Inside a mobile robot, a 2 kg battery pack is pressed upward by foam and needs a stop above it that also keeps it from shifting. The pack is 98 mm long, 144 wide and 72 high. From its centre, and from the floor sheet's top, its upper face is at 73.5 mm.

The sheet has M4 threads 18 mm fore and aft, 87 mm to each side. The pack's socket is on its top, 39 mm ahead and 50 mm to the left, and must stay free. A steel block begins 55 mm ahead of the centre and a computer 53 mm behind. Bumps reach 5 g. Indoor use, 500 a year.

A cross-shaped blank, bent down on all four sides, stops the pack upward and to all four sides with one part. It is laser-cut from 1.5 mm DC01, which bends tightly, and zinc-plated.

The main band is 60 mm wide. It ends 30 mm ahead of the centre and so leaves the socket free. It passes over the pack and down both sides with 1 mm of play, then turns outward into two feet with 5.2 mm holes.

Two tabs, 40 mm wide, hang about 16 mm down at front and back, also with 1 mm of play. They reach 51.5 mm from the centre, inside the room on both sides.

A 5 g bump pushes up with 100 N: 100 x 147 / 8 = 1.8 N m across the band, or about 82 MPa, which the steel takes without staying bent. The foam's push comes on top. DC01 may yield from 140 MPa, which the band reaches at about 170 N, so the foam must press with no more than 70 N when fitted.

CAD program (build123d, mm):

```python
"""Battery strap.

x forward, y to the left, z up. The pack's centre is at x = -109, y = 0, and the floor sheet's top at z = 34.5.
"""

from build123d import *

FOAM_FITTED = 4
SHEET = 2.5
FLOOR_Z = 32
FLOOR_TOP = FLOOR_Z + SHEET
BATTERY, BATTERY_X, BATTERY_Z, STRAP_T, STRAP_W = (98, 144, 72), -109, FLOOR_Z + FOAM_FITTED, 1.5, 60
STRAP_SCREWS = [(BATTERY_X + dx, y) for dx in (-18, 18) for y in (-87, 87)]
STRAP_TOP = BATTERY_Z + BATTERY[2] + STRAP_T
DOWN = (Align.CENTER, Align.CENTER, Align.MAX)


def spot(at, way=(0, 0, 1), x_dir=None):
    """A place for a screw or hole; way points out of the work."""
    return Location(Plane(at, x_dir=x_dir, z_dir=way))


def spots(points, z, way=1):
    return [spot((p[0], p[1], z), (0, 0, way)) for p in points]


def holes(places, d, depth, above=0):
    with Locations(*(p * Pos(0, 0, above) for p in places)):
        Cylinder(d / 2, depth + above, align=DOWN, mode=Mode.SUBTRACT)


def folded(plane, points, thickness, length, radius=None):
    """Sheet of one section: its middle line runs through the points, and it is drawn out from the plane."""
    with BuildPart() as sheet:
        with BuildSketch(plane):
            with BuildLine():
                FilletPolyline(points, radius=(radius or thickness) + thickness / 2)
            trace(line_width=thickness)
        extrude(amount=length)
    return sheet.part


top, foot = STRAP_TOP - STRAP_T / 2, FLOOR_TOP + STRAP_T / 2
x, y = ((size + STRAP_T) / 2 + 1 for size in BATTERY[:2])
half = [(y + 22, foot), (y, foot), (y, top)]
with BuildPart() as strap:
    add(folded(Plane.YZ.offset(BATTERY_X - STRAP_W / 2), [(-a, b) for a, b in half] + half[::-1], STRAP_T, STRAP_W))
    add(folded(Plane.XZ.offset(-20), [(BATTERY_X - x, top - 16), (BATTERY_X - x, top), (BATTERY_X + x, top), (BATTERY_X + x, top - 16)], STRAP_T, 40))
    holes(spots(STRAP_SCREWS, FLOOR_TOP + STRAP_T), 5.2, STRAP_T)

result = strap.part
```
